- One leg for all six places on a walking robot, left and right, so that a single spare fits anywhere.
- Datum: the main pivot, 32 mm above the floor when the leg is upright.
- There it turns on a plastic spigot 6 mm across and 3.4 mm long, between two faces 8 mm across or more, with about 0.4 mm of end play.
- 33.5 mm above the pivot it holds the 5.1 mm pilot of another bush, 2.5 mm long, which must stay in by itself until its M3 screw and 10 mm washer clamp it.
- In use it leans up to 34° either way, and the foot must not catch on the floor.
- Worst load: 44 N up through the foot at a lean of 20°.
- 120,000 a year; dry floors and desks.

A flat piece with the same faces on both sides serves left and right, so it is routed from 3 mm plywood; that leaves the 0.4 mm of play on the 3.4 mm spigot.

The foot is a 22 mm disc centred 21 mm below the pivot, which gives the 32 mm of height. Being round, it rolls on the floor as the leg leans and has no corner to catch.

The running hole is 6.3 mm for the 6 mm spigot. The upper hole is 5 mm and grips the 5.1 mm pilot. Round it the head is 16 mm across, which leaves 3 mm of wood outside the washer.

The shank is 12.5 mm wide. At the running hole, 44 N × 21 mm × sin 20° on 68 mm³ bends it with under 5 MPa. Where shank and discs meet, the corners keep the router's 1.3 mm radius.

CAD program (CadQuery, mm):

```python
"""Leg. Its origin lies on the main pivot's axis, in one face; +X is up, toward the upper hole."""

import cadquery as cq

PLY = 3
CUTTER_R = 1.3  # inside corners keep the router's radius
THIGH, SHIN = 33.5, 21  # from a leg's pivot to its top hole, and to the middle of its foot
LEG_W, LEG_HEAD_D, FOOT_D = 12.5, 16, 22
RUN_HOLE, PILOT_HOLE = 6.3, 5  # the wood runs on a bush in the one, and holds a bush in the other


def necks(body, width):
    """The corners where a bar of that width runs into its round ends."""
    return body.edges("|Z").filter(lambda e: abs(abs(e.Center().y) - width / 2) < 0.01)


foot = cq.Workplane("XY").center(-SHIN, 0).circle(FOOT_D / 2).extrude(PLY)
bar = cq.Workplane("XY").center((THIGH - SHIN) / 2, 0).rect(SHIN + THIGH, LEG_W).extrude(PLY)
head = cq.Workplane("XY").center(THIGH, 0).circle(LEG_HEAD_D / 2).extrude(PLY)

leg = necks(bar.union(foot).union(head), LEG_W).fillet(CUTTER_R)
leg = (
    leg.faces(">Z")
    .workplane(origin=(0, 0, 0))
    .pushPoints([(0, 0)])
    .hole(RUN_HOLE)  # runs on a bush
    .pushPoints([(THIGH, 0)])
    .hole(PILOT_HOLE)  # holds the bush of a link
)

result = leg
```
